The wearer presses this part to light up a watch. Distances run from the floor of its pocket in the case, positive outward.

- Pocket: 8.12 × 3.52 mm, corner radius 0.56. The case's side is at +1.6. A finger must find the part, which may stand out 2 mm at most.
- Stem bore: 1.4 mm, from 0 to −1.6.
- Seal: O-ring 0.7 × 0.4, inside the bore throughout the stroke.
- Retention: an E-clip of size 0.8, 0.2 mm thick, behind the bore at −1.6.
- Two return springs, 1.8 mm in diameter, stand 2.5 mm either side of the stem from −0.9. They are 3.2 mm long at rest and then give 0.7 N each.
- A soft switch cap waits at −2.3. Touch it after 0.1 mm.
- Stroke 0.8 mm; then it must stand a 50 N push.
- Sweat, 3 bar of water, black steel look. 20,000 a year.

An oblong head with blind holes and a thin stem suits metal injection moulding, here in stainless 316. The stem is moulded thick and then turned, because the seal needs a true groove.

The head is 8 × 3.4 × 2 mm, with 0.06 mm of play all round, so the pocket guides it and keeps it from turning. At rest it floats 0.8 mm over the floor and stands 1.2 mm out of the case. Pressed home, it lands on about 18.7 mm², so 50 N gives 2.7 MPa.

The spring holes are 1.5 mm deep and leave a 0.5 mm face. Water at 3 bar pushes on the bore with 0.46 N against 1.4 N from the springs, so it can't press the button.

The stem is 1.35 mm thick. Its O-ring groove is 0.78 in diameter, which squeezes the stretched ring by about 20%. Between ring and head it thins to 1.25, so only the land behind the ring bears in the bore. The tip ends at −2.2.

CAD program (CadQuery, mm):

```python
"""Button."""

import cadquery as cq

LEAD = 0.1
RIB_R = 18.8
HEAD = (8, 3.4, 2)
HEAD_CORNER = 0.5
STROKE = 0.8
SEAT_R = 20.4
STEM_D = 1.35
STEM_NECK_D = 1.25
STEM_L = 2.2
BUTTON_SPRINGS = [(-2.5, 0), (2.5, 0)]
SPRING_HOLE = 2
SPRING_IN_HEAD = 1.5
SEAL_GROOVE_D = 0.78
SEAL_GROOVE_W = 0.5
SEAL_AT = -0.4
CLIP_ID = 0.8
CLIP_T = 0.2
CLIP_GROOVE_W = 0.4
CLIP_AT = RIB_R - SEAT_R


def stem():
    """Grooved for its O-ring and its clip. Only the land between them bears, so the guide reaches from there to the head in its pocket."""
    clip_z = CLIP_AT - CLIP_T
    return (
        cq.Workplane("XZ")
        .polyline([
            (0, -STEM_L),
            (STEM_D / 2 - LEAD, -STEM_L),
            (STEM_D / 2, -STEM_L + LEAD),
            (STEM_D / 2, clip_z),
            (CLIP_ID / 2, clip_z),
            (CLIP_ID / 2, clip_z + CLIP_GROOVE_W),
            (STEM_D / 2, clip_z + CLIP_GROOVE_W),
            (STEM_D / 2, SEAL_AT - SEAL_GROOVE_W / 2),
            (SEAL_GROOVE_D / 2, SEAL_AT - SEAL_GROOVE_W / 2),
            (SEAL_GROOVE_D / 2, SEAL_AT + SEAL_GROOVE_W / 2),
            (STEM_NECK_D / 2, SEAL_AT + SEAL_GROOVE_W / 2),
            (STEM_NECK_D / 2, STROKE),
            (0, STROKE),
        ])
        .close()
        .revolve(360, (0, 0), (0, 1))
    )


def button_head():
    springs = (
        cq.Workplane("XY", origin=(0, 0, STROKE))
        .pushPoints(BUTTON_SPRINGS)
        .circle(SPRING_HOLE / 2)
        .extrude(SPRING_IN_HEAD)
    )
    return (
        cq.Workplane("XY", origin=(0, 0, STROKE))
        .rect(*HEAD[:2])
        .extrude(HEAD[2])
        .edges("|Z")
        .fillet(HEAD_CORNER)
        .faces(">Z")
        .edges()
        .fillet(0.15)
        .cut(springs)
    )


result = button_head().union(stem())
```
